Clean but oily air leaves a vacuum pump through a slot in an upright cover. This piece hangs over the slot, lets the air out and falls shut at rest to keep dust out.

- Recess in the cover: 50 mm wide, 28 mm high, 3 mm deep, corners of 3 mm radius.
- Datum: a level row of three 2 mm studs in the recess, at −17, 0 and 17 mm. The recess runs from 6 mm above the row to 22 mm below it.
- Slot: 28 mm wide, from 9.5 to 18.5 mm below the row, centred.
- A steel strip, 11 mm high and 1 mm thick, centred on the row, clamps the piece under the stud heads. Strip and piece together stay within the recess.
- Flow up to 24 m³/h; the piece must swing about 35° without a hinge.
- Oil vapour, air up to 85 °C.
- 1,500 needed each year.

A sheet that bends needs no hinge, and hot oil vapour points to FKM. The outline is flat, so a steel-rule die cuts it from 1.5 mm sheet with its holes in one stroke. With the 1 mm strip on top, the stack is 2.5 mm in a 3 mm recess.

I make it 49 x 27 mm with 3 mm corners, which leaves 0.5 mm all round so that it cannot catch on the recess. It overlaps the slot by 3 mm at the bottom and 10.5 mm at each side. Below the strip 16 mm is free to bend, and the slot starts 4 mm under the strip, so the air pushes on the part that can move.

Three holes of 2.2 mm clear the 2 mm studs. The 3.5 mm stud heads would not pass through them, so the studs are driven into the cover last, through strip and piece.

The part in build123d (millimetres):

```python
"""Flap."""

from collections import namedtuple
from math import sqrt
from build123d import *

Holes = namedtuple("Holes", "plane places d depth pitch lead", defaults=[0, 0])
G14, G12, G34 = (13.157, 1.337), (20.955, 1.814), (26.441, 1.814)  # ISO 228 pipe threads: diameter, pitch
TAP_DRILLS = {G14: 11.8, G12: 19, G34: 24.5}
LID_T = 11.5
WINDOW_Y = 22
WINDOW_R = 3
WINDOW_DEPTH = 3
FLAP = (49, 27)
FLAP_T = 1.5
STRIP_H = 11
STRIP_Y = WINDOW_Y + (FLAP[1] - STRIP_H) / 2
STUD_HOLES = Holes(Plane.XY.offset(WINDOW_DEPTH - LID_T), [(x, STRIP_Y) for x in (-17, 0, 17)], 2, 4.5)


def tap_drill(holes):
    """The drilling under a thread: core size, two pitches deeper."""
    d = TAP_DRILLS.get((holes.d, holes.pitch), holes.d - holes.pitch)
    return Holes(holes.plane, holes.places, d, holes.depth * (1 + 2 * holes.pitch / abs(holes.depth)))


def mouths(frame, holes, above=0):
    """A place over each hole, with Z pointing out of it."""
    return [frame * holes.plane.location * Pos(*p) * Rot(X=180 * (holes.depth > 0)) * Pos(Z=above) for p in holes.places]


def drill(*sets):
    for holes in sets:
        with BuildSketch(holes.plane) as circles, Locations(*holes.places):
            Circle(holes.d / 2)
        extrude(circles.sketch, holes.depth, mode=Mode.SUBTRACT)
        if holes.pitch:
            drill(tap_drill(holes))
        if holes.lead:
            with Locations(*mouths(Pos(), holes, -holes.lead)):
                Cone(holes.d / 2 - holes.lead / sqrt(3), holes.d / 2 + holes.lead / sqrt(3), 2 * holes.lead, mode=Mode.SUBTRACT)


def span(xs, ys, r=0, mode=Mode.ADD):
    """A rectangle by its limits."""
    with Locations((sum(xs) / 2, sum(ys) / 2)):
        size = xs[1] - xs[0], ys[1] - ys[0]
        RectangleRounded(*size, r, mode=mode) if r else Rectangle(*size, mode=mode)


height = FLAP[1]
thickness = FLAP_T

with BuildPart() as part:
    with BuildSketch():
        span((-FLAP[0] / 2, FLAP[0] / 2), (STRIP_H / 2 - height, STRIP_H / 2), WINDOW_R)
    extrude(amount=thickness)
    drill(Holes(Plane.XY, [(x, 0) for x, _ in STUD_HOLES.places], 2.2, thickness))

result = part.part
```
